This shaft turns in a fixed support on a band saw and drives a vise's nut block. All distances start at the support's inner face.

Toward the handwheel: support bore 20 H8; a return washer's 5 mm cross pin at 42 mm; wheel hub from 48.5 mm, 16 mm bore, 31 mm long, 5 x 5 x 20 key, M5 end screw.

Toward the block: a thrust washer, 36 x 20.2 x 1.5 mm, lies on the face. Free length is 480 mm. The block is 125 mm long with 26 mm mouths. Its Tr24x6 left-hand thread (bore 18, root 25, groove 2 wide at the root) fills the 64 mm farthest from the support. It must travel at least 260 mm, and the shaft must stop it on opening.

Clamping puts 5 kN of compression and 15 N m into the shaft. Expect grease, coolant and chips. Yearly need: 1,500.

Compression and torque are modest, so unhardened C45 is enough. The shaft is turned from 36 mm bar, which leaves the collar in one piece with it. The collar's outer face presses on the thrust washer; its inner face is wider than the block's 26 mm mouth and stops it.

From tip to collar is 420 mm, giving 420 - 125 = 295 mm of travel and reaching 431.5 mm from the support. The thread ends in an 18 mm relief, three pitches long and 16.5 mm in diameter, so a single-point tool can run out clear of the root. Compression there is 5,000/214 = 23 N/mm².

The journal is 19.95 mm for a running fit, with an undercut at the collar so the washer lies flat. The 30 mm wheel seat is 1 mm shorter than the hub, letting the end screw clamp the wheel against the shoulder. Centres in both ends support the long shaft during turning.

The part in build123d (millimetres):

```python
"""Lead screw. Along Z, from the tip to the handwheel's end."""

from math import radians, tan
from build123d import *

THREAD_D, PITCH, THREAD_ANGLE = 24, 6, 30
CREST_GAP = 0.5
ROOT_W = 2  # in screw and nut alike, for 0.14 of backlash
SCREW_ROOT_D = THREAD_D - PITCH - 2 * CREST_GAP
THREAD_L, TIP_CHAMFER = 402, 4
RELIEF_D, RELIEF_L = 16.5, 18
RELIEF_SLOPE = (THREAD_D - RELIEF_D) / 2
COLLAR_D, COLLAR_L = 36, 10  # one face takes the clamping thrust, the other stops the block
JOURNAL_D, JOURNAL_L = 20, 50  # for a support bored 20 H8, ISO 286
JOURNAL_PLAY = 0.05  # middle of e7
UNDERCUT_L, UNDERCUT_DEPTH, UNDERCUT_RAMP = 2.5, 0.3, 1  # lets the thrust washer lie flat
PIN_D, PIN_MOUTH_D = 5, 6  # ISO 8752 pin of the saw's return washer
PIN_AT = 42  # from the support's inner face
SEAT_D, SEAT_L = 16, 30  # handwheel seat
KEY_W, KEY_DEPTH, KEY_L = 5, 3, 20  # DIN 6885 A 5x5x20
END_D, END_PITCH, END_DEPTH, END_DRILL_DEPTH = 5, 0.8, 12.5, 17  # M5 for the wheel's end screw
CENTRE_D, CENTRE_ANGLE = 7, 60  # lathe centres in both ends
CENTRE_DEPTH = CENTRE_D / 2 / tan(radians(CENTRE_ANGLE / 2))
CENTRE_PILOT_D, CENTRE_PILOT_DEPTH = END_D - END_PITCH, 7  # clears the tailstock's point
EDGE = 0.5  # chamfers on the shank
WASHER_T = 1.5
COLLAR_Z = THREAD_L + RELIEF_L
JOURNAL_Z = COLLAR_Z + COLLAR_L
PIN_Z = JOURNAL_Z + WASHER_T + PIN_AT
SEAT_Z = JOURNAL_Z + JOURNAL_L
SCREW_L = SEAT_Z + SEAT_L
KEY_Z = SEAT_Z + SEAT_L / 2


def thread_turn(root_d, open_d):
    """One left-hand turn of the thread's groove about Z, from z = 0 on the +X side."""
    open_w = ROOT_W + abs(open_d - root_d) * tan(radians(THREAD_ANGLE / 2))
    with BuildPart() as turn:
        with BuildLine():
            Helix(PITCH, PITCH, root_d / 2, lefthand=True)
        with BuildSketch(Plane.XZ):
            Polygon((root_d / 2, -ROOT_W / 2), (open_d / 2, -open_w / 2),
                    (open_d / 2, open_w / 2), (root_d / 2, ROOT_W / 2), align=None)
        sweep(is_frenet=True)
    return turn.part


groove = thread_turn(SCREW_ROOT_D, THREAD_D + 1)
crest, relief, collar, seat = THREAD_D / 2, RELIEF_D / 2, COLLAR_D / 2, SEAT_D / 2
journal = (JOURNAL_D - JOURNAL_PLAY) / 2
undercut = journal - UNDERCUT_DEPTH
with BuildPart() as screw:
    with BuildSketch(Plane.XZ):
        Polygon((0, CENTRE_DEPTH), (CENTRE_D / 2, 0), (crest - TIP_CHAMFER, 0), (crest, TIP_CHAMFER),
                (crest, THREAD_L - RELIEF_SLOPE), (relief, THREAD_L), (relief, COLLAR_Z - RELIEF_SLOPE),
                (crest, COLLAR_Z), (collar - EDGE, COLLAR_Z), (collar, COLLAR_Z + EDGE),
                (collar, JOURNAL_Z - EDGE), (collar - EDGE, JOURNAL_Z), (undercut, JOURNAL_Z),
                (undercut, JOURNAL_Z + UNDERCUT_L - UNDERCUT_RAMP), (journal, JOURNAL_Z + UNDERCUT_L),
                (journal, SEAT_Z - EDGE), (journal - EDGE, SEAT_Z), (seat, SEAT_Z),
                (seat, SCREW_L - EDGE), (seat - EDGE, SCREW_L), (0, SCREW_L), align=None)
    revolve(axis=Axis.Z)

    # Centre pilot, tapped end, keyway and pin hole
    with Locations(Plane.YX):
        Hole(CENTRE_PILOT_D / 2, CENTRE_PILOT_DEPTH)
    with Locations((0, 0, SCREW_L)):
        CounterSinkHole(END_D / 2, CENTRE_D / 2, END_DEPTH, CENTRE_ANGLE)
        Hole((END_D - END_PITCH) / 2, END_DRILL_DEPTH)
    with BuildSketch(Plane.YZ.offset(seat)), Locations((0, KEY_Z)):
        SlotOverall(KEY_L, KEY_W, rotation=90)
    extrude(amount=-KEY_DEPTH, mode=Mode.SUBTRACT)
    with PolarLocations(JOURNAL_D / 2, 2), Locations(Plane.YZ), Locations((0, PIN_Z)):
        CounterSinkHole(PIN_D / 2, PIN_MOUTH_D / 2, JOURNAL_D / 2, 90)

    # Drive thread
    with Locations(*[(0, 0, z) for z in range(-PITCH, THREAD_L + PITCH, PITCH)]):
        add(groove, mode=Mode.SUBTRACT)

result = screw.part
```
